We need the bright trim piece on the back of a small black toy aircraft. It should look like metal, and it also keeps the power button from falling out.

Datum: the button's axis, with y toward the tail and z up from the ground. The roof's crest is at z 36.5, y 12; it is bowed to a radius of 200 mm lengthwise and 80 mm across. A recess 0.7 mm deep takes the trim. It is 18.2 mm wide at y 29.6, 10.8 at y 3.5 and 2.2 at y -17, with a round tip at y -17.5.

Three plain 1.3 mm holes go through the recess's floor, 1.4 mm thick there, at (±5.5, 24) and (0, -9.5). Their far ends can be reached from inside.

The button is 7 mm across and has a collar of 8.2 mm, which lies below the recess's floor in a well 8.6 mm across, open to the recess. A thumb that misses it may press with 50 N. 200,000 a year.

The recess sets the outline, so I follow it with 0.1 mm of gap all round. The plate is 1 mm thick and bowed like the roof; it stands 0.3 mm proud, and a thumb's 50 N goes straight into the recess's floor. Only round the button does the plate overhang the well, by (8.6 - 7.3) / 2 = 0.65 mm. The weak spot is beside the button, where the plate's edge comes within 4.57 mm of the axis: the strip left there is 4.57 - 3.65 = 0.92 mm wide, and only 4.57 - 4.3 = 0.27 mm of it rests on the floor. A thumb spreads 50 N over 100 mm² or more, so the strip gets at most 0.5 × 0.92 = 0.46 N/mm. Even as a bridge of 8.6 mm with no floor under it, it would see (0.46 × 8.6² / 8) / (0.92 × 1² / 6) = 28 N/mm², and ABS yields at about 40.

ABS, injection moulded and sprayed silver, gives the metal look on a part that is only ever seen from above.

The button passes through a 7.3 mm hole. Its 8.2 mm collar can't follow, so the button needs no other retainer.

For fixing, three 1.2 mm pegs go through the holes and are heat-staked to heads of 2.2 × 0.5 mm. Before staking each peg is 0.5 × (2.2 / 1.2)² = 1.7 mm longer than its hole, which is just the plastic that the head needs. No screw or glue shows.

A ramp with four ribs, about 8 mm wide and 1 mm high, sits near the wide end, and a small dimple near the tip.

The part in CadQuery (millimetres):

```python
"""Wedge. Before staking, the pegs are plain and hold the plastic of their heads."""

import math
import cadquery as cq

WALL = 1
NOSE = -41.7
CREST_Y, CREST_Z, BOW_R, CROWN_R = 12, 36.5, 200, 80
TAIL_BEVEL = 38
WEDGE_SIDE = ((9, 29.5), (5.3, 3.5), (1, -17))
WEDGE_TIP, WEDGE_T, WEDGE_SINK = -17.4, 1, 0.7
DIMPLE_Y, DIMPLE_D, DIMPLE_DEPTH = -15.6, 0.8, 0.2  # near the wedge's tip
SCOOP_W, SCOOP_FRONT, SCOOP_REAR, SCOOP_H, SCOOP_RIBS, SCOOP_BEVEL = 8.4, 19.4, 27.3, 1, 4, 30
STAKES = ((5.5, 24), (-5.5, 24), (0, -9.5))
STAKE_D, STAKE_HEAD_D, STAKE_HEAD_H = 1.2, 2.2, 0.5
BUTTON_D = 7
BUTTON_PLAY = 0.3


def tan(degrees):
    return math.tan(math.radians(degrees))


def peg(x, y, d, start, end):
    """A round boss or core pin of diameter d from the height start to end."""
    return cq.Workplane("XY", origin=(x, y, start)).circle(d / 2).extrude(end - start)


SKY = CREST_Z + 4


def roof_z(x, y):
    on_ridge = CREST_Z - BOW_R + math.sqrt(BOW_R**2 - (y - CREST_Y) ** 2)
    return CREST_Z - CROWN_R + math.sqrt((on_ridge - CREST_Z + CROWN_R) ** 2 - x**2)


def under_roof(depth):
    """All that lies under the back, which is bowed lengthwise, crowned across and bevelled at the tail."""
    arch = [(y, roof_z(0, y) - depth) for y in (NOSE - 2, CREST_Y, TAIL_BEVEL - depth * tan(22.5))]
    bevel_end = (arch[-1][0] + 6, arch[-1][1] - 6)
    axis_z = CREST_Z - CROWN_R
    return (
        cq.Workplane("YZ")
        .moveTo(*arch[0])
        .threePointArc(arch[1], arch[2])
        .lineTo(*bevel_end)
        .lineTo(bevel_end[0], 0)
        .lineTo(arch[0][0], 0)
        .close()
        .revolve(50, (0, axis_z), (1, axis_z))
        .rotate((0, 0, axis_z), (0, 1, axis_z), -25)
    )


def wedge_plan():
    rear, middle, front = WEDGE_SIDE
    return (
        cq.Workplane("XY", origin=(0, 0, CREST_Z - 6))
        .moveTo(*rear)
        .threePointArc(middle, front)
        .threePointArc((0, WEDGE_TIP), (-front[0], front[1]))
        .threePointArc((-middle[0], middle[1]), (-rear[0], rear[1]))
        .close()
    )


def stake_seat(x, y):
    return roof_z(x, y) - WEDGE_SINK - WALL - 0.4


def scoop():
    """The ribbed ramp near the wedge's wide end."""
    skin = lambda y: roof_z(0, y) - WEDGE_SINK + WEDGE_T
    foot, pitch = skin(SCOOP_REAR) - 0.4, (SCOOP_REAR - SCOOP_FRONT) / SCOOP_RIBS
    rise = (skin(SCOOP_REAR) + SCOOP_H - skin(SCOOP_FRONT)) / SCOOP_RIBS
    steps = [
        (SCOOP_FRONT + (k + run) * pitch, skin(SCOOP_FRONT) + (k + 1) * rise + up)
        for k in range(SCOOP_RIBS)
        for run, up in ((0.2, 0.1), (0.8, 0.1), (1, 0))
    ]
    ramp = (
        cq.Workplane("YZ")
        .polyline([(SCOOP_FRONT, foot), (SCOOP_FRONT, skin(SCOOP_FRONT) - 0.2), *steps, (SCOOP_REAR, foot)])
        .close()
        .extrude(SCOOP_W, both=True)
    )
    bevels = (
        cq.Workplane("XY", origin=(0, (SCOOP_FRONT - 2 + SCOOP_REAR) / 2, foot))
        .rect(SCOOP_W + 2 * 0.2, SCOOP_REAR - SCOOP_FRONT + 2 + 2 * 0.2)
        .extrude(3, taper=SCOOP_BEVEL)
    )
    return ramp.intersect(bevels)


staked = True

wedge = (
    wedge_plan()
    .extrude(SKY - (CREST_Z - 6))
    .cut(under_roof(WEDGE_SINK))
    .intersect(under_roof(WEDGE_SINK - WEDGE_T))
    .union(scoop())
)
for x, y in STAKES:
    seat, inside = stake_seat(x, y), roof_z(x, y) - WEDGE_SINK + WEDGE_T / 2
    wedge = wedge.union(peg(x, y, STAKE_D, inside, seat - (0 if staked else STAKE_HEAD_H * (STAKE_HEAD_D / STAKE_D) ** 2)))
    if staked:
        wedge = wedge.union(peg(x, y, STAKE_HEAD_D, seat, seat - STAKE_HEAD_H))
wedge = wedge.cut(peg(0, 0, BUTTON_D + BUTTON_PLAY, 0, SKY))
wedge = wedge.cut(peg(0, DIMPLE_Y, DIMPLE_D, roof_z(0, DIMPLE_Y) - WEDGE_SINK + WEDGE_T - DIMPLE_DEPTH, SKY))

result = wedge
```
